- Magnet body of a servo motor's holding brake: it pulls a steel ring 0.15 mm against 233 N of spring force, quickly. 20,000 a year.
- Datum: the pole face. All angles share one zero; all spots lie on a 58.5 mm circle.
- Steel ring: 27 to 65 mm across, with notches 6.65 mm wide at 40° and every 60°, which let the spacers and the leads past.
- Six springs at 130° and every 60°: 5 mm across, 12.35 mm long while the ring is away.
- Coil on its bobbin: 35.2 to 50 mm across, 19 mm long, 543 ampere-turns cold and about 400 at 110 °C. Its two 1.6 mm leads leave at 100°.
- Three spacers at 40, 160 and 280° stand on the pole face: pilots 4.85 x 1.5 mm, M3 screws reaching 9.3 mm in.
- Housing: 66 mm pilot; seat 24 mm behind the datum; M4 screws at 100, 220 and 340° reach 5.5 mm in; a 2.5 mm locating pin at 160°.
- A 17.8 mm shaft turns through the middle.
- About 110 °C.

The iron has to carry flux and house springs, coil and screws in 24 mm. Pressed from soft iron powder, it gets its coil groove without cutting; holes are drilled or milled, and the pole faces ground.

- **Bore 27 mm:** far wider than the shaft needs. It leaves an inner pole of 390 mm², which keeps the flux small and the release quick. At 1.2 T that pole pulls 223 N and the outer one over 70 N more, against 233 N.
- **Groove 35 to 51 mm, 20 deep:** the 4 mm floor offers π x 35 x 4 = 440 mm², more than the inner pole, so it doesn't choke the flux.
- **Spring pockets 5.3 x 12.2 mm:** they give the springs their 12.35 mm. About 1 mm of wall remains on either side, the thinnest spot.
- **Spacer seats 4.9 x 2 mm:** they take the spacers' side load off the M3 threads.
- **Slot 5 x 5 mm at 100°:** lets the leads out below the pole face.

The model, in CadQuery:

```python
"""Brake yoke."""

from math import cos, radians, sin, tan
import cadquery as cq

LEAD_IN = 0.5
PITCH = {2: 0.4, 3: 0.5, 4: 0.7, 5: 0.8}
DOWEL = (2.5, 8)
DOWEL_SUNK = 4
YOKE_D = 66
YOKE_PLAY = 0.15
YOKE_BORE = 27
YOKE_L = 24
GROOVE_BORE, GROOVE_D, GROOVE_L = 35, 51, 20
POLE_CIRCLE, LEAD_ANGLE, LEAD_SLOT_W, LEAD_SLOT_L = 58.5, 100, 5, 5
YOKE_ANGLES = tuple(LEAD_ANGLE + 120 * k for k in range(3))
SPACER_ANGLES = tuple(a - 60 for a in YOKE_ANGLES)
SPRING_ANGLES = tuple(LEAD_ANGLE + 30 + 60 * k for k in range(6))
SPACER_SEAT_D = 4.9
SPACER_SEAT_L = 2
SPACER_THREAD_L = 10.5
YOKE_THREAD_L = 7.5
YOKE_DOWEL_ANGLE = SPACER_ANGLES[1]
SPRING_POCKET_D = 5.3
SPRING_POCKET_L = 12.2


def polar(circle, angles):
    return [(circle / 2 * cos(radians(a)), circle / 2 * sin(radians(a))) for a in angles]


def slope(degrees):
    return tan(radians(degrees))


def half_section(*corners):
    """A section to revolve about z, from (diameter, z) corners."""
    return cq.Workplane("XZ").polyline([(d / 2, z) for d, z in corners]).close()


def drill_depth(d, thread):
    return thread + 3 * PITCH[d]


def tapped_hole(d, thread):
    """A blind tapped hole from z = 0 along +z, with the tap drill's point."""
    core, deep = d - PITCH[d], drill_depth(d, thread)
    return half_section(
        (0, 0), (d, 0), (d, thread), (core, thread), (core, deep), (0, deep + core / 2 * slope(20))
    ).revolve(360, (0, 0, 0), (0, 1, 0))


def yoke_blank(stock=0):
    """The yoke as sintered, with stock on its pole faces."""
    d = YOKE_D - YOKE_PLAY
    return half_section(
        (YOKE_BORE, -stock), (GROOVE_BORE, -stock), (GROOVE_BORE, GROOVE_L), (GROOVE_D, GROOVE_L), (GROOVE_D, -stock), (d, -stock),
        (d, YOKE_L - LEAD_IN), (d - LEAD_IN, YOKE_L - LEAD_IN), (d - 4 * LEAD_IN, YOKE_L), (YOKE_BORE, YOKE_L),
    ).revolve(360, (0, 0, 0), (0, 1, 0))


poles = cq.Workplane("XY")
back = cq.Workplane("XY", origin=(0, 0, YOKE_L))

spring_pockets = poles.pushPoints(polar(POLE_CIRCLE, SPRING_ANGLES)).circle(SPRING_POCKET_D / 2).extrude(SPRING_POCKET_L)

spacer_hole = tapped_hole(3, SPACER_THREAD_L).val()
spacer_holes = poles.pushPoints(polar(POLE_CIRCLE, SPACER_ANGLES)).eachpoint(lambda loc: spacer_hole.moved(loc), True)
spacer_seats = poles.pushPoints(polar(POLE_CIRCLE, SPACER_ANGLES)).circle(SPACER_SEAT_D / 2).extrude(SPACER_SEAT_L)

dowel_hole = back.pushPoints(polar(POLE_CIRCLE, [YOKE_DOWEL_ANGLE])).circle(DOWEL[0] / 2).extrude(-DOWEL_SUNK)

yoke_hole = tapped_hole(4, YOKE_THREAD_L).rotate((0, 0, 0), (1, 0, 0), 180).val()
yoke_holes = back.pushPoints(polar(POLE_CIRCLE, YOKE_ANGLES)).eachpoint(lambda loc: yoke_hole.moved(loc), True)

lead_slot = (
    cq.Workplane("XY")
    .box(12, LEAD_SLOT_W, LEAD_SLOT_L, centered=(True, True, False))
    .translate((POLE_CIRCLE / 2, 0, 0))
    .rotate((0, 0, 0), (0, 0, 1), LEAD_ANGLE)
)

result = (
    yoke_blank()
    .cut(spring_pockets)
    .cut(spacer_holes)
    .cut(spacer_seats)
    .cut(dowel_hole)
    .cut(yoke_holes)
    .cut(lead_slot)
)
```
